This floor sits inside the carriage of an under-bed TV lift, between cheeks 395 mm apart. Millimetres from the carriage's middle, rear face and the room's floor; its top is at z = 70.

On top: circuit board, M3 at x −180, −100, −20 and y 28, 102; supply, M3 at (137, 341), (51, 189); clip, M4 at (150, 360); earth, M4 at (102, 385); the actuator's beam at y = 128.
Below: slide motor, M5 at (173, 180), (173, 214); clips, M4 at (84, 100), (84, 230); switch at (22, 9). Screwdrivers pass at (33, 112), (33, 182), cables at (74, 36), (−110, 360).
Rear, z = 83: M8 at x = 0, −130; M4 at x = −164, −62, 44.
Front, y = 430, z = 56: M8 at x = −70, ±125, ±152.
With the actuator out, the column pushes 2.4 kN rearward, shared by the ±152 screws. Indoors; 150 a year.

One folded sheet can be floor, rear wall and front stop, so I laser cut it from 2 mm S355 and weld it between the cheeks. Clinch nuts, studs and standoffs give threads that 2 mm sheet can't.

The front edge decides the shape. A bare flange would bend under the column, so it turns down and back again into a channel, 29 mm high with an 18 mm lip. The screws at z = 56 share their push between floor and lip; the lip gets about 0.58 kN at each, 45.5 mm from the cheek. That is 26.4 N m on 108 mm³, or 244 MPa, without counting the rest of the channel. It is a service load, so I accept that in S355.

The rear corner is cut away from x = 52 to the cheek, and a 190 mm square window opens the middle; cables go down through both. Two 14 mm holes let the screwdriver through.

The part in OpenSCAD (millimetres):

```openscad
// Carriage pan. Its front edge is a channel, stiff enough to prop the level column while the actuator is changed.

$fn = 96;
eps = 0.1;

CLEAR_5 = 5.5;  // clearance hole
SEAT_3 = 4.2;  // holes for clinch nuts and standoffs
SEAT_4 = 5.4;
SLIDE_STROKE = 1190;
PIVOT_Y = 533;
HEAD_T = 2;
HEAD_ANGLE_T = 3;
PINION_Y = 178;
SWITCH_TIP = 17.6;
SWITCH_PRESS = 0.6;
PANEL_T = 2;
PANEL_HOLE = 8.5;
BUFFER_HIGH = 15;
SHELL_T = 2.5;
SHELL_HALF = 200;
SHELL_IN = SHELL_HALF - SHELL_T;
COVER_T = 2;
WALL_SCREWS_X = [-164, -62, 44];
WALL_Z = 83;
HOME_SWITCH_X = -130;
CARRIAGE_OUT = HEAD_T + HEAD_ANGLE_T + BUFFER_HIGH - COVER_T + SLIDE_STROKE;
PAN_Z = 68;
PAN_FLANGE = 27;
PAN_LIP = 16;
PAN_NOTCH = [52, 60];
PAN_TOP = PAN_Z + PANEL_T;
PAN_WINDOW = [-170, 20, 200, 390];
MOUNT_X = 145;
MOUNT_SCREWS = [[28, 2], [28, 36]];
SUPPLY_AT = [94, 265];
SUPPLY_SCREWS = [[43, 76], [-43, -76]];
BOARD_AT = [-100, 65];
BOARD_HOLES = [for (x = [-80, 0, 80], y = [-37, 37]) [x, y]];
PAN_EARTH = [102, 385];
PAN_CLIP = [150, 360];
UNDER_CLIPS = [[84, 100], [84, 230]];
DRIVER_HOLE = 14;
LEVEL_Z = 56;
LEVEL_BUFFER_X = 125;
LEVEL_SWITCH_X = -70;
LEVEL_STOP_X = 152;
HANGER_Y = 9;
STRIKER_Y = CARRIAGE_OUT + HANGER_Y + SWITCH_TIP - SWITCH_PRESS;
STRIKER_X = 33;
STRIKER_SCREWS = [86, 156];
STRIKER_TAPS = [for (y = STRIKER_SCREWS) [STRIKER_X, STRIKER_Y + y]];
FOOT_UNDER = -88;
PAN_END = PIVOT_Y + FOOT_UNDER - BUFFER_HIGH;

front = PAN_END - PANEL_T;
under = PAN_TOP - PAN_FLANGE;

// Points of a quarter or other arc about c, from angle a0 to a1.
function arc(c, r, a0, a1, n = 24) =
    [for (i = [0:n]) let (a = a0 + (a1 - a0) * i / n) c + r * [cos(a), sin(a)]];

// A rectangle by its sides, with rounded corners.
module span(u0, u1, v0, v1, r) {
    translate([u0 + r, v0 + r])
        offset(r = r)
            square([u1 - u0 - 2 * r, v1 - v0 - 2 * r]);
}

// The section of the folded sheet, with y and z.
module section() {
    r = PANEL_T;  // inside radius
    R = r + PANEL_T;
    back_bend = [COVER_T + R, PAN_Z + R];
    front_bend = [front - r, PAN_Z - r];
    lip_bend = [front - r, under + r];
    polygon(concat(
        [[COVER_T, PAN_Z + PAN_FLANGE]],
        arc(back_bend, R, 180, 270),
        arc(front_bend, r, 90, 0),
        arc(lip_bend, r, 0, -90),
        [[front - PAN_LIP, under], [front - PAN_LIP, under - PANEL_T]],
        arc(lip_bend, R, -90, 0),
        arc(front_bend, R, 0, 90),
        arc(back_bend, r, 270, 180),
        [[COVER_T + PANEL_T, PAN_Z + PAN_FLANGE]]
    ));
}

module holes(places, d) {
    for (p = places)
        translate(p)
            circle(d = d);
}

// Extrudes a sketch with x and z from y toward -y.
module across(y, depth) {
    translate([0, y, 0])
        rotate([90, 0, 0])
            linear_extrude(depth)
                children();
}

difference() {
    rotate([90, 0, 90])
        linear_extrude(2 * SHELL_IN, center = true)
            section();

    linear_extrude(PAN_Z + PAN_FLANGE + eps) {
        // the notch runs out past the back and the side
        span(PAN_NOTCH[0], SHELL_IN + 10, -10, PAN_NOTCH[1], 8);
        span(PAN_WINDOW[0], PAN_WINDOW[1], PAN_WINDOW[2], PAN_WINDOW[3], 15);
        holes([for (p = BOARD_HOLES) BOARD_AT + p], SEAT_3);
        holes([for (p = SUPPLY_SCREWS) SUPPLY_AT + p], SEAT_3);
        holes([for (p = MOUNT_SCREWS) [MOUNT_X, PINION_Y] + p], CLEAR_5);
        holes([PAN_CLIP], SEAT_4);
        holes(concat([PAN_EARTH], UNDER_CLIPS), 4);
        // the striker is set through these
        holes([for (p = STRIKER_TAPS) p - [0, CARRIAGE_OUT]], DRIVER_HOLE);
    }

    across(10, 10) {
        holes([[0, WALL_Z], [HOME_SWITCH_X, WALL_Z]], PANEL_HOLE);
        holes([for (x = WALL_SCREWS_X) [x, WALL_Z]], SEAT_4);
    }

    across(PAN_END + eps, PANEL_T + 2 * eps)
        holes([for (x = [-LEVEL_STOP_X, -LEVEL_BUFFER_X, LEVEL_SWITCH_X, LEVEL_BUFFER_X, LEVEL_STOP_X]) [x, LEVEL_Z]], PANEL_HOLE);
}
```
